Design a pool robot's lower body and debris bowl. Sizes in mm; datum is the central axis at the pool floor, z up.
- Cover: 350 across, meets you at z 62; tongue radius 172.2; 4 mm keys at radius 163, 45° and 225°, down to z 54.5.
- Drive can: 119 across at z 15, 121 at z 60.
- Filter rests at z 59.5.
- Four wheel forks at radius 140, every 90° from 0°: 9.2 stems, thrust at z 58, barbs at z 72.3, sweep radius 30. Those at 90° and 270° steer: their 4 mm pegs stand 17.5 off the stem, inward or 50° to either side, and must stop the wheels at 5–11° (peg inward), 2–5° (peg anticlockwise of that) or 11–14° (peg clockwise of it), each range anticlockwise from rolling along y, all seen from above. Those at 0° and 180° are fixed, to roll along y: each has a 5.6 x 4.2 key, 17.5 off the stem, 8° anticlockwise of -y at 0° and of +y at 180°.
- Four 28-wide clips on 3 mm pins, radius 169, z 49, on the diagonals.
- In opposite pairs: 104 x 22 inlets at (40, 86), their ears at z 27 on 2.9 screws 118 apart along x; brushes at (-66, 86), on 2.9 screws 76 apart along x; 30 mm drain valves at (56, -112), with 4 mm stems, under 38 mm screens at z 28.5.

Chlorinated water, sun, 0.5 kg debris, 70 N lifts. 30,000 yearly.

One piece has to be bowl, wheel carrier and clip anchor, so it is injection moulded in ASA, which stands sun and pool water. Slides form the clip-pin holes.

The bowl's 3 mm wall curves round each wheel at 35 mm radius, 5 mm outside the wheel's sweep. A collar round the can rises to the filter at z 59.5 and leaves about 1 mm a side, so the can drops in freely.

Each wheel socket tapers from 9.6 to 9.3 mm and ends at z 72, where the barbs catch. Its roof has three curved slots, 4.4 mm wide; the one that the peg stands in sets the wheel's range. The fixed forks' keys fit only the longest slot.

The clips sit between cheeks that grip both ends of their pins. Two 5 mm holes take the cover's keys; the shelves at the other two corners hold up a cover that is put on wrongly. The drain seats are 2.5 mm thick, with six windows above each valve.

The part in CadQuery (millimetres):

```python
"""Chassis."""

import math
import cadquery as cq

WALL = 2.5
DRAFT = 1
RIB_DRAFT = 0.6
PILOT_29 = 2.4
BOSS_29 = 7
PRESS = 0.04  # the clip pin's hole is this much smaller than its shank, on which a knurl stands 0.2 proud
LEAD_IN = 0.4
BODY_R = 175
RIM_Z = 62
SEAMS = (0, 90, 180, 270)
CORNERS = (45, 135, 225, 315)  # clips, keys and shelves
KEYS = CORNERS[::2]
KEY_R = 163
KEY_D = 4
SHELF_R = 168
CLIP_W = 28
CLIP_PIN_R, CLIP_PIN_Z, CLIP_PIN_D, CLIP_PIN_L = 169, 49, 3, 36
CHEEK_Z = 44
FLOOR_Z, DECK_Z, TRAY_Z = 15, 54, 59.5
BOWL_R, BOWL_FOOT_R, BOWL_WALL, BOWL_DRAFT = 166, 154, 3, 1.5
BAY_R, BAY_BLEND = 35, 15
NOTCH_R, NOTCH_AT = 30, 188
COLLAR_R = 61
DRAIN_AT, DRAIN_D, DRAIN_Z, DRAIN_WINDOWS, SCREEN_Z = (56, -112), 34, 21, 6, 28.5
UMBRELLA_D, UMBRELLA_STEM = 30, 4
WHEEL_AT = 140
SOCKET_R, SOCKET_Z, SOCKET_TOP = 23.5, 58, 72
STEM_D = 9
LIMIT_R = 17.5
LIMIT_D = 4
LIMIT_PLAY = 0.2
LIMITS = {"A": (-140, 11, 14), "B": (-90, 5, 11), "C": (-40, 2, 5)}  # the peg's place, and the wheel's least and greatest angle
INLET_AT, INLET_L, INLET_W = (40, 86), 100, 18
INLET_EAR_Z = 27
INLET_SCREW_X = 59
BRUSH_AT = (-66, 86)
BRUSH_SCREW_X = 38


def tan(angle):
    return math.tan(math.radians(angle))


def polar(r, angle):
    return r * math.cos(math.radians(angle)), r * math.sin(math.radians(angle))


def level(z0, z1):
    """A workplane at z0 that faces z1."""
    return cq.Workplane(cq.Plane((0, 0, z0), (1, 0, 0), (0, 0, z1 - z0)))


def block(x0, x1, half_width, z0, z1, draft=DRAFT):
    """A drafted block, astride the x axis: full size at z0, narrowing toward z1."""
    return level(z0, z1).center((x0 + x1) / 2, 0).rect(x1 - x0, 2 * half_width).extrude(abs(z1 - z0), taper=draft)


def turned(*corners):
    """A section of corners (r, z), revolved about z."""
    return cq.Workplane("XZ").polyline(corners).close().revolve(360, (0, 0, 0), (0, 1, 0)).rotate((0, 0, 0), (0, 0, 1), 20)


def post(d, z0, z1, draft=RIB_DRAFT):
    """A round boss or core pin: d across at z0, narrowing toward z1."""
    return turned((0, z0), (d / 2, z0), (d / 2 - abs(z1 - z0) * tan(draft), z1), (0, z1))


def bore(d, z0, z1, draft=RIB_DRAFT):
    """A hole with a lead-in at its mouth, z0."""
    way = math.copysign(LEAD_IN, z1 - z0)
    return turned((0, z0), (d / 2 + LEAD_IN, z0), (d / 2, z0 + way), (d / 2 - abs(z1 - z0) * tan(draft), z1), (0, z1))


def turn(angle):
    return cq.Location((0, 0, 0), (0, 0, 1), angle)


def shift(x, y):
    return cq.Location((x, y, 0))


def placed(tool, places):
    """Copies of the tool at all the places."""
    return cq.Workplane().newObject([solid.moved(place) for place in places for solid in tool.solids().vals()])


def wavy(inset, z):
    """The wall of the debris bowl, round the wheel bays and behind the clips."""
    blend_at, blend = BOWL_R - BAY_BLEND, BAY_BLEND - inset
    points = []  # ends of arcs, and between them a point on each arc
    for angle in sorted(SEAMS + CORNERS):
        at, radius = (WHEEL_AT, BAY_R) if angle in SEAMS else (NOTCH_AT, NOTCH_R)
        half = math.degrees(math.acos((blend_at**2 + at**2 - (radius + BAY_BLEND) ** 2) / (2 * blend_at * at)))
        x, y = polar(blend_at, half)
        facing = math.degrees(math.atan2(y, at - x))

        def on_blend(side, direction):
            (cx, cy), (dx, dy) = polar(blend_at, angle + side * half), polar(blend, angle + side * direction)
            return cx + dx, cy + dy

        directions = (half, (half - facing) / 2, -facing)
        points += [on_blend(-1, d) for d in directions]
        points.append(polar(at - radius - inset, angle))
        points += [on_blend(1, d) for d in reversed(directions)]
        points.append(polar(BOWL_R - inset, angle + 22.5))
    points = [cq.Vector(x, y, z) for x, y in points]
    points.append(points[0])
    return cq.Wire.assembleEdges(
        [cq.Edge.makeThreePointArc(*points[i : i + 3]) for i in range(0, len(points) - 1, 2)]
    )


def wavy_prism(inset, z0, z1, draft=DRAFT):
    """The wavy wall's outline at z0, narrowing toward z1."""
    sections = [wavy(inset, z0), wavy(inset + abs(z1 - z0) * tan(draft), z1)]
    return cq.Workplane(obj=cq.Solid.makeLoft(sections, True))


def bowl(inset, top):
    flank = (
        turned((0, FLOOR_Z + inset), (BOWL_FOOT_R - inset, FLOOR_Z + inset), (BOWL_R + 5 - inset, RIM_Z + 2), (0, RIM_Z + 2))
        .faces("<Z")
        .edges()
        .fillet(9 - inset)
    )
    return wavy_prism(inset, top, FLOOR_Z - 1, BOWL_DRAFT).intersect(flank)


def limit_slot(place, play):
    """A peg at that place meets its ends at the wheel's least and greatest angle."""
    at, least, most = LIMITS[place]
    middle = at + (least + most) / 2
    half_span = (most - least) / 2 - math.degrees(LIMIT_PLAY / LIMIT_R)
    start, end = middle - half_span, middle + half_span
    r = LIMIT_D / 2 + play
    inner, outer = LIMIT_R - r, LIMIT_R + r

    def tip(angle, side):
        (x, y), (dx, dy) = polar(LIMIT_R, angle), polar(r, angle + side * 90)
        return x + dx, y + dy

    return (
        cq.Workplane("XY", origin=(0, 0, SOCKET_Z))
        .moveTo(*polar(inner, start))
        .threePointArc(polar(inner, middle), polar(inner, end))
        .threePointArc(tip(end, 1), polar(outer, end))
        .threePointArc(polar(outer, middle), polar(outer, start))
        .threePointArc(tip(start, -1), polar(inner, start))
        .close()
        .extrude(WALL)
    )


WHEEL_PLACES = {
    "front": shift(0, WHEEL_AT),
    "rear": turn(180) * shift(0, WHEEL_AT),
    "right": shift(WHEEL_AT, 0),
    "left": turn(180) * shift(WHEEL_AT, 0),
}
INLET_PLACES = [turn(a) * shift(*INLET_AT) for a in (0, 180)]
BRUSH_PLACES = [turn(a) * shift(*BRUSH_AT) for a in (0, 180)]
DRAIN_PLACES = [turn(a) * shift(*DRAIN_AT) for a in (0, 180)]

deck_top, gap = DECK_Z + WALL, CLIP_W / 2 + 0.5
chassis = (
    turned(
        (0, DECK_Z),
        (BODY_R - 0.3, DECK_Z),
        (BODY_R, RIM_Z),
        (BODY_R - WALL + 0.2, RIM_Z),
        (BODY_R - WALL, RIM_Z - 1),
        (BODY_R - WALL - 0.1, deck_top),
        (0, deck_top),
    )
    .faces("<Z")
    .edges()
    .fillet(1.5)
)

corners = [turn(a) for a in CORNERS]
cheeks = (BOWL_R - 14, BODY_R - 1.8, CLIP_PIN_L / 2)
clip_pin = (
    cq.Workplane("XZ", origin=(CLIP_PIN_R, 0, CLIP_PIN_Z))
    .circle((CLIP_PIN_D - PRESS) / 2)
    .extrude(CLIP_PIN_L, both=True)
)
chassis = (
    chassis.union(placed(block(*cheeks, DECK_Z + 1, CHEEK_Z), corners))
    .union(placed(block(*cheeks, DECK_Z + 1, TRAY_Z), corners))
    .cut(placed(block(BOWL_R - 20, BODY_R + 5, gap + 0.2, CHEEK_Z - 1, RIM_Z + 1, RIB_DRAFT), corners))
    .cut(placed(clip_pin, corners))
    # a cover that is turned wrongly stands on these shelves by its keys
    .union(placed(block(BOWL_R - 10, SHELF_R, gap + 1, TRAY_Z, TRAY_Z - WALL), corners))
    .cut(placed(bore(KEY_D + 1, TRAY_Z, TRAY_Z - WALL), [turn(a) * shift(KEY_R, 0) for a in KEYS]))
)

chassis = (
    chassis.union(bowl(0, deck_top))
    .union(wavy_prism(0, deck_top, TRAY_Z))
    .cut(bowl(BOWL_WALL, TRAY_Z + 1))
)

# The collar round the drive can
chassis = chassis.union(
    turned((0, FLOOR_Z + 1), (COLLAR_R + 3.2, FLOOR_Z + 1), (COLLAR_R + 2.7, TRAY_Z), (0, TRAY_Z))
).cut(
    turned((0, FLOOR_Z), (COLLAR_R - 0.3, FLOOR_Z), (COLLAR_R + 0.3, TRAY_Z - 0.6), (COLLAR_R + 0.9, TRAY_Z), (0, TRAY_Z))
)

# Wheel sockets, each with a slot for every place of the limit peg
wheels = list(WHEEL_PLACES.values())
chassis = (
    chassis.union(placed(post(2 * (SOCKET_R + WALL), DECK_Z + 1, SOCKET_Z + WALL, DRAFT), wheels))
    .union(placed(post(STEM_D + 5.5, SOCKET_Z, SOCKET_TOP, DRAFT), wheels))
    .cut(placed(post(2 * SOCKET_R, DECK_Z, SOCKET_Z, DRAFT), wheels))
    .cut(placed(bore(STEM_D + 0.6, SOCKET_Z, SOCKET_TOP), wheels))
)
for place in LIMITS:
    chassis = chassis.cut(placed(limit_slot(place, LIMIT_PLAY), wheels))

inlet = (
    level(FLOOR_Z + BOWL_WALL, FLOOR_Z)
    .rect(INLET_L - 4, INLET_W - 4)
    .offset2D(2 + 2.1)
    .extrude(BOWL_WALL, taper=DRAFT)
)
inlet_screws = [place * shift(x, 0) for place in INLET_PLACES for x in (INLET_SCREW_X, -INLET_SCREW_X)]
chassis = (
    chassis.cut(placed(inlet, INLET_PLACES))
    .union(placed(post(BOSS_29, FLOOR_Z + 1, INLET_EAR_Z), inlet_screws))
    .cut(placed(bore(PILOT_29, INLET_EAR_Z, FLOOR_Z + BOWL_WALL), inlet_screws))
)

brush_screws = [place * shift(x, 0) for place in BRUSH_PLACES for x in (BRUSH_SCREW_X, -BRUSH_SCREW_X)]
chassis = chassis.union(placed(post(BOSS_29, FLOOR_Z + 1, FLOOR_Z + 10), brush_screws)).cut(
    placed(bore(PILOT_29, FLOOR_Z, FLOOR_Z + 8), brush_screws)
)

# Drains, each under a screen: suction shuts their valves, and the water's weight opens them when the robot is lifted
window_corners = [
    (cq.Vector(x, y, DRAIN_Z + WALL), radius)
    for x, y, radius in (
        (4.6, -1.4, 0.8),
        (UMBRELLA_D / 2 - 3, -5.8, 1),
        (UMBRELLA_D / 2 - 1.2, 0, 8),
        (UMBRELLA_D / 2 - 3, 5.8, 1),
        (4.6, 1.4, 0.8),
    )
]
window_plan = cq.Wire.makePolygon([corner for corner, _ in window_corners], close=True)
for corner, radius in window_corners:
    window_plan = window_plan.fillet2D(
        radius, [v for v in window_plan.Vertices() if (v.Center() - corner).Length < 0.01]
    )
window = cq.Workplane(
    obj=cq.Solid.extrudeLinear(cq.Face.makeFromWires(window_plan), cq.Vector(0, 0, -WALL), DRAFT)
)
window_places = [place * turn(360 / DRAIN_WINDOWS * i) for place in DRAIN_PLACES for i in range(DRAIN_WINDOWS)]
chassis = (
    chassis.union(placed(post(DRAIN_D + 2 * WALL, FLOOR_Z + 1, SCREEN_Z, DRAFT), DRAIN_PLACES))
    .cut(placed(post(DRAIN_D, SCREEN_Z, DRAIN_Z + WALL, DRAFT), DRAIN_PLACES))
    .cut(placed(post(DRAIN_D, FLOOR_Z, DRAIN_Z, DRAFT), DRAIN_PLACES))
    .cut(placed(post(UMBRELLA_STEM, DRAIN_Z, DRAIN_Z + WALL, 0), DRAIN_PLACES))
    .cut(placed(window, window_places))
)

result = chassis
```
